Background: a bench machine slits the plastic or rubber jacket of scrap cable. This disc is pressed into the jacket and rolls along as the cable is pulled through.

- It sits on a plain land, 21.96 mm in diameter and 2.8 mm long, and must be clamped by two nuts with corners 34.6 mm across.
- At the lowest setting its axis stands 25.7 mm above the root of a hardened steel roller groove. It must not touch the root, yet must cut into a 1.5 mm wire that stands 1.8 mm above it.
- Other parts come within 27 mm of its axis.
- Load: 100 N on thin wire, 800 N on 38 mm cable.
- It may meet copper now and then, and should be worth regrinding.

The lowest setting fixes the diameter closely: a radius above 25.7 mm hits the roller, and one below 23.9 mm misses the thinnest wire. I take 50 mm, which leaves 0.7 mm over the root.

The disc is 3 mm thick, so the nuts grip it and not the 2.8 mm land. Its faces stay flat out to 35 mm, just past the nuts' corners. From there two equal bevels run to the rim, 7.5 mm wide, with about 22° between them. That is slim enough to part a jacket and keeps metal behind the edge when it meets copper. The edge itself is 0.02 mm wide.

O1 tool steel hardens in oil to 58 HRC. The blank is cut from strip and hardened. Then the faces are ground, and after them bore and rim in one holding, so that the edge runs true to the bore, and the bevels come last.

CAD program (FreeCAD, mm):

```python
"""Blade."""

import FreeCAD as App
import Part
from FreeCAD import Vector

BLADE_D = 50
BLADE_T = 3
BLADE_FLAT_D = 35
BLADE_EDGE = 0.02
BLADE_BORE = 22


def turned(points):
    """A solid about Z from its half section, given as (radius, z)."""
    corners = [Vector(r, 0, z) for r, z in points]
    face = Part.Face(Part.makePolygon(corners + corners[:1]))
    return face.revolve(Vector(0, 0, 0), Vector(0, 0, 1), 360)


bore, flat, rim = BLADE_BORE / 2, BLADE_FLAT_D / 2, BLADE_D / 2
half = [(bore, BLADE_T / 2), (flat, BLADE_T / 2), (rim, BLADE_EDGE / 2)]

result = turned(half + [(r, -z) for r, z in reversed(half)])
Part.show(result)
```
